Hinge bearing for the swinging arms of a shirt printing press. Two are used per arm and eight per press: 16,000 a year.

- It turns on a fixed steel sleeve 12 mm across.
- It slips by hand into a steel tube in the arm, reamed to 16 mm and 53.8 mm long, one bush from each end.
- It also keeps the arm off the steel bracket beside it. From tube end to bracket there are 3.5 mm on one side, with a 0.5 mm shim in the gap. On the other side there are 3.7 mm, with a wave washer 30 mm across, which must not rub on the bracket.
- Load: 460 N across the axis. Motion: slow swings of 52°.
- It must run without oil or grease, as shirts pass underneath.

Slow swings, no lubricant and 16,000 pieces a year point to injection-moulded acetal, which slides well on steel.

The barrel is 12 mm long and 15.85 mm outside, with a 12.15 mm bore, so it slips into the tube and over the sleeve. Spread over the whole bush, the pressure is 460 / (12 × 15) = 2.6 MPa. The bore is parallel for the first 3 mm and then opens with 0.6° of draft. Until it beds in, that short land may carry everything at 13 MPa, which acetal stands.

A 3 mm flange fills the gap beside the shim. It is 34 mm across, wider than the wave washer, so plastic and not steel faces the bracket. The barrel's wall tapers from 1.85 to 1.6 mm. Towards its end the barrel narrows outside and widens inside, so the bush releases cleanly from cavity and core.

The part in FreeCAD (millimetres):

```python
"""Pivot bush."""

from math import radians, tan
import FreeCAD as App
import Part
from FreeCAD import Vector

AXLE_D = 12
BUSH_D, BUSH_L, BUSH_FLANGE, BUSH_T, BUSH_PLAY = 16, 12, 34, 3, 0.15

r, bore = (BUSH_D - BUSH_PLAY) / 2, (AXLE_D + BUSH_PLAY) / 2  # slip fits, with 0.15 mm of play on each diameter, which the load across the axis takes up; the bush is captive between arm and bracket
draft = BUSH_L * tan(radians(0.6))
profile = Part.makePolygon([
    Vector(bore, 0, BUSH_T),
    Vector(BUSH_FLANGE / 2, 0, BUSH_T),
    Vector(BUSH_FLANGE / 2, 0, 0),
    Vector(r, 0, 0),
    Vector(r - draft, 0, -BUSH_L),
    Vector(bore + draft, 0, -BUSH_L),
    Vector(bore, 0, 0),
    Vector(bore, 0, BUSH_T),
])
bush = Part.Face(profile).revolve(Vector(0, 0, 0), Vector(0, 0, 1), 360)

result = bush
Part.show(result)
```
